An infrared depth camera inside a delivery robot looks out through this window in the front of its round base, whose outside radius is 250 mm. The window sits in an oval recess 1.5 mm deep, 54.3 x 30.9 mm at its floor and flaring outward, with a 48 x 22 mm opening behind it; the camera's two eyes lie 12 mm either side of the middle and 6 mm above it, about 10 mm behind the outer surface, and look 35 degrees down with a view 58 degrees wide and 45 high. It is wiped with cleaner every day, carries no load and must not stand proud of the base; 1,500 are needed each year.

The window must pass infrared, hide the camera and follow the curve of the base. I mould it in black polycarbonate that is clear to infrared; a flat cut piece would stand off the round recess.

It is an oval of 54 x 28 mm, with 0.15 mm of play at each end of the recess's floor and about 1.5 mm above and below. Both faces are curved about the base's axis, at radii of 248.7 and 250 mm, so it is 1.3 mm thick and leaves 0.2 mm of the recess's depth for glue and scatter. At the full 1.5 mm it would stand 0.1 mm proud on a film of glue of 0.1 mm. It overlaps the opening by 3 mm all round and is bonded there, at the edge of the camera's view.

The outside is smooth. Two round fields in front of the camera's eyes, 18 mm across and sunk 0.3 mm, would cut into its view with their rims, at its lower corners. For each mm forward, a ray there runs tan (35 + 22.5) = 1.57 mm down and 0.95 mm sideways: 13.7 and 8.3 mm over the 8.7 mm of air, and 0.7 and 0.5 mm more in the 1.3 mm of polycarbonate, which bends it from 61 to 34 degrees. It crosses the outside 13.7 + 0.7 - 6 = 8.4 mm below the field's middle and 8.8 mm beside it, so about 12 mm away, but the field would end at 9 mm. The step would scatter infrared there.

The model, in FreeCAD:

```python
"""Window, in its place on the base: the origin is the centre of the base on the floor, with the front toward -y and z up."""

import FreeCAD as App
import Part
from FreeCAD import Vector

BASE_R = 250
WAIST_Z = 301
OVAL_W = 54
OVAL_H = 28
OVAL_T = 1.5
OVAL_Z = 272
GLUE_ROOM = 0.2  # left of the recess's depth OVAL_T, for glue and scatter


def oval_plug():
    """An oval on the front of the base, from the floor of its recess outward."""
    y = -BASE_R + 2 * OVAL_T
    r = OVAL_H / 2
    x = OVAL_W / 2 - r
    bottom, top = OVAL_Z - r, OVAL_Z + r
    wire = Part.Wire([
        Part.LineSegment(Vector(-x, y, bottom), Vector(x, y, bottom)).toShape(),
        Part.Arc(Vector(x, y, bottom), Vector(x + r, y, OVAL_Z), Vector(x, y, top)).toShape(),
        Part.LineSegment(Vector(x, y, top), Vector(-x, y, top)).toShape(),
        Part.Arc(Vector(-x, y, top), Vector(-x - r, y, OVAL_Z), Vector(-x, y, bottom)).toShape(),
    ])
    plug = Part.Face(wire).extrude(Vector(0, -(2 * OVAL_T + 0.5), 0))
    return plug.cut(Part.makeCylinder(BASE_R - OVAL_T, WAIST_Z))


def make_oval():
    """A blank, curved like the base."""
    return oval_plug().common(Part.makeCylinder(BASE_R, WAIST_Z))


result = make_oval().cut(Part.makeCylinder(BASE_R - OVAL_T + GLUE_ROOM, WAIST_Z))
Part.show(result)
```
